- Job: one of two cheeks that carry a support roller under a robot's squeegee. The roller sets how far the rubber blades bend.
- Datum: underside of the squeegee's carrier, a 5 mm stainless plate.
- Roller: 50 mm across. Its axis is 32 mm below the datum and must be adjustable by 5 mm up and down as the blades wear.
- Axle: an M8 screw with a lock nut, through a spacer 40 mm long and 12 mm across, which sets the gap between the cheeks.
- In front, a castor wheel sweeps to within 27 mm of the roller's axis, at the inner cheek, when the squeegee swings fully.
- The floor lies 60 mm below the datum while the blades are straight, and 57 mm once the roller bears at its nominal height.
- Load: 130 N upward if the whole squeegee rests on one roller, with 65 N sideways.
- Dirty water all the time.
- Quantity: 240 a year.

Height adjustment with one screw suggests a slot and a clamp. The M8 screw pulls both cheeks against the spacer, and friction holds the 130 N. The spacer bears only on the slot's edges, 1.5 mm a side or about 16 mm² a cheek, so the screw is set to 5 N m plus the drag of its lock nut. That gives about 3 kN, or 190 MPa on the edges, where 304 yields at about 210 MPa. At a friction of 0.1 the two cheeks then hold 600 N. The slot is 9 mm wide with 10 mm between its end centres, upright about the nominal axis, which gives the 5 mm each way.

The castor limits the width. At 24 mm the cheek reaches 12 mm ahead of the axis and keeps 15 mm clear, with 7.5 mm of metal on each side of the slot. It is 47 mm long, which leaves 5.5 mm below the slot. With the roller on the floor the cheek ends 10 mm above it, or 5 mm with the roller at the top of its slot. The lower corners are rounded to 10 mm.

Sideways, 65 N × 32 mm shared by two 5 mm plates is about 10 MPa at the weld. I laser-cut the cheeks from 304 stainless and weld them to the carrier.

The model, in CadQuery:

```python
"""Roller lug. y = 0 is the edge that is welded to the carrier's underside, and y points down to the floor."""

import cadquery as cq

PLATE = 5
CLEAR = {3: 3.4, 4: 4.5, 5: 5.5, 6: 6.6, 8: 9, 10: 11}
CHANNEL_Z = (20, 52)
TOP_T = 8
CARRIER_Z = CHANNEL_Z[1] + TOP_T
ROLLER_SET = 5
ROLLER_D = 50
BLADE_FLEX = 3
ROLLER_Z = ROLLER_D / 2 + BLADE_FLEX
ROLLER_LUG_W = 24  # lugs and carrier keep clear of the rear castors at full swing and rock

drop = CARRIER_Z - ROLLER_Z
slot = (
    cq.Workplane("XY")
    .center(0, drop)
    .slot2D(2 * ROLLER_SET + CLEAR[8], CLEAR[8], 90)
    .extrude(PLATE)
)

result = (
    cq.Workplane("XY")
    .box(ROLLER_LUG_W, drop + ROLLER_SET + 10, PLATE, centered=(True, False, False))
    .edges("|Z and >Y")
    .fillet(10)
    .cut(slot)
)
```
